- One of four points by which a crane lifts a 950 kg generator set.
- Datum: the roof's top face, at the middle of a slot 49 mm long.
- Below the roof the part stands in an 8 mm space between the wall's skin and a steel upright. Both end 4 mm below the datum.
- The upright has two M8 threads, 13 mm either side of the middle and 24 mm below the datum. Bolts come through the skin from outside.
- Above the roof it takes a shackle pin of up to 25 mm, which points across the set.
- Load, with two of the four chains slack: 4.7 kN upward and 2.7 kN inward, across the 8 mm space.
- Outdoors, in rain. 6,000 a year.

The inward pull decides this part, because it bends the plate across its thin side. The space allows 8 mm.

A 30 mm hole, centred 24 mm above the roof, clears the pin. The pull then acts at the hole's top, 43 mm above the edge of the upright. At the 44 mm shank that gives 2,700 x 43 / 469 mm³ = 247 MPa, and tension adds 13. S235 would yield, so it is S355.

The head is 58 mm wide, broader than the slot. Its shoulders rest on the roof and bring the two 9 mm bolt holes level with the threads. Above the hole 11 mm of steel remains, and the top corners are rounded at 18 mm. The outline is flat, so a laser cuts it complete with its holes.

CAD program (CadQuery, mm):

```python
"""Lifting eye."""

import cadquery as cq

ROOF_Z = 1210
TOP_BOLT_Z = 1186
EYE_WIDTH = 58
EYE_SHANK = 44
EYE_RISE = 50
EYE_HOLE = 30
EYE_PLATE = 8
EYE_BOLTS = (-13, 13)
M8_CLEAR = 9

head = (
    cq.Workplane("XZ")
    .box(EYE_WIDTH, EYE_RISE, EYE_PLATE, centered=(True, False, True))
    .edges("|Y").edges(">Z")
    .fillet(18)
)
shank = cq.Workplane("XZ").center(0, -42 / 2).box(EYE_SHANK, 42, EYE_PLATE)

hole = (
    cq.Workplane("XZ")
    .center(0, EYE_RISE / 2 - 1)
    .circle(EYE_HOLE / 2)
    .extrude(EYE_PLATE, both=True)
)
bolts = (
    cq.Workplane("XZ")
    .pushPoints([(x, TOP_BOLT_Z - ROOF_Z) for x in EYE_BOLTS])
    .circle(M8_CLEAR / 2)
    .extrude(EYE_PLATE, both=True)
)

eye = head.union(shank).cut(hole).cut(bolts)

result = eye
```
